A battery cage of 15 kg turns ±82° in a glider's hull on two short shafts. We need the aft one, and the cage's supply cable has to leave along its axis.

- Cable: five wires, 4.4 mm as a bundle, which must be free to twist.
- Cage plate: 8 mm thick, 22 mm bore on the axis, four 4.5 mm holes on a 33 mm circle for M4 screws from inside.
- Bearing: 6804 (20 × 32 × 7 mm), its near face 8 mm from the plate and its far face 15 mm. The inner ring is pressed on; the outer one slides in its housing.
- The fixed wheel round the bearing begins 7 mm from the plate.
- Load: 62% of the cage, with the battery at the aft end of its travel, at 5 g in handling, 460 N.
- Dry, but damp air is possible. Thirty a year.

The cable decides the shape: the shaft is a tube. A 14 mm bore gives a 4.4 mm bundle room to twist, with both mouths chamfered so that no edge cuts the wires.

That leaves 3 mm of wall under the 20 mm journal, and it is plenty. At the journal's root 460 N acts 3.5 mm away, and the bending stress is about 2.7 MPa. Strength doesn't choose the material, then. Stainless 303 turns cleanly, holds a k5 journal for the pressed ring, and needs no coating that would spoil the fit.

A 44 mm flange, 5 mm thick, bolts to the plate and stays 2 mm clear of the wheel. A pilot 3.5 mm long centres it in the plate's bore. From the flange a 23 mm shoulder runs to 8 mm and sets the bearing's place. Journal, pilot and the flange's face on the plate are turned in one chucking, the last two with a grooving tool from behind the flange before parting off, so the bearing runs true to the plate.

CAD program (CadQuery, mm):

```python
"""Rear stub."""

import math
import cadquery as cq

AFT = 680
BREAK = 0.5  # lead-in chamfer


def polar(r, angle):
    return r * math.cos(math.radians(angle)), r * math.sin(math.radians(angle))


def circle_of(r, count, first=0):
    return [polar(r, first + 360 / count * k) for k in range(count)]


SPIGOT_L = 36
WHEEL_FLANGE = 8
BEARING_6804 = (20, 32, 7)
BEARING_LIP = 3
REAR_WHEEL_X = AFT - SPIGOT_L - WHEEL_FLANGE
FLOAT = 1
JOURNAL_R = BEARING_6804[0] / 2 + 0.005
REAR_PLATE_X = 655
STUB_PILOT_R, STUB_FLANGE_R, STUB_FLANGE_T, STUB_SHOULDER_R, STUB_SCREWS = 11, 22, 5, 11.5, circle_of(16.5, 4, 45)
STUB_BORE = 14
REAR_REACH = REAR_PLATE_X - REAR_WHEEL_X - BEARING_LIP - FLOAT


def stub(reach):
    """Pilot, flange, shoulder and a journal 20 k5 for a bearing that ends at reach."""
    shoulder = reach - BEARING_6804[2]
    return [
        (STUB_PILOT_R - BREAK, -3.5),
        (STUB_PILOT_R - 0.02, -3),
        (STUB_PILOT_R - 0.02, 0),
        (STUB_FLANGE_R, 0),
        (STUB_FLANGE_R, STUB_FLANGE_T),
        (STUB_SHOULDER_R, STUB_FLANGE_T),
        (STUB_SHOULDER_R, shoulder),
        (JOURNAL_R, shoulder),
        (JOURNAL_R, reach - BREAK),
        (JOURNAL_R - BREAK, reach),
    ]


outside = stub(REAR_REACH)
inside = [
    (STUB_BORE / 2 + 1.5, -3.5),
    (STUB_BORE / 2, -2),
    (STUB_BORE / 2, REAR_REACH - 1),
    (STUB_BORE / 2 + 1, REAR_REACH),
]

# M4 through the flange; a thread is plain, at its major diameter
holes = cq.Workplane("XY").pushPoints(STUB_SCREWS).circle(4 / 2).extrude(STUB_FLANGE_T + 1.5)

result = (
    cq.Workplane("XZ")
    .polyline(outside + inside[::-1])
    .close()
    .revolve(360, (0, 0, 0), (0, 1, 0))
    .cut(holes)
)
```
